The dust bin of a robot cleaner has a clear cover, and owners need to see on it how the filter comes apart. This part carries those pictures.

- It's stuck by hand into a flat panel sunk 0.4 mm into the cover.
- The panel's floor is 114.7 mm wide and 61.7 mm deep, with corners of about 3.5 mm radius.
- A notch 47.3 mm wide and 11.2 mm deep is missing from the middle of its front edge.
- Hands rub over it at every emptying, and it's wiped with a damp cloth.
- 50,000 a year.

Water and rubbing rule out paper, so this is PET film, 0.2 mm thick. In a panel 0.4 mm deep its face stays 0.2 mm below the rim, where a passing hand won't catch the edge.

Behind the notch the panel is 61.7 − 11.2 = 50.5 mm deep over its full width. A plain rectangle 49 mm deep fits there with 1.5 mm to spare in all, enough for placing by hand. Following the notch would gain two small tabs that are no use for pictures. The width is 100 mm. Set 4.3 mm left of centre, it leaves about 3 mm at that end and 12 mm at the other.

The corners have a 3 mm radius, since square ones lift first. A steel-rule die cuts the outline from sheet in one stroke.

The part in build123d (millimetres):

```python
"""Bin label."""

from build123d import *

FILM = 0.2
BIN_LABEL = (100, 49)


def rect(x0, x1, y0, y1, radius=0):
    with BuildSketch() as sketch:
        with Locations(((x0 + x1) / 2, (y0 + y1) / 2)):
            RectangleRounded(x1 - x0, y1 - y0, radius) if radius else Rectangle(x1 - x0, y1 - y0)
    return sketch.sketch


def centred(at, size, radius=0):
    return rect(at[0] - size[0] / 2, at[0] + size[0] / 2, at[1] - size[1] / 2, at[1] + size[1] / 2, radius)


with BuildPart() as label:
    extrude(centred((0, 0), BIN_LABEL, 3), FILM)

result = label.part
```
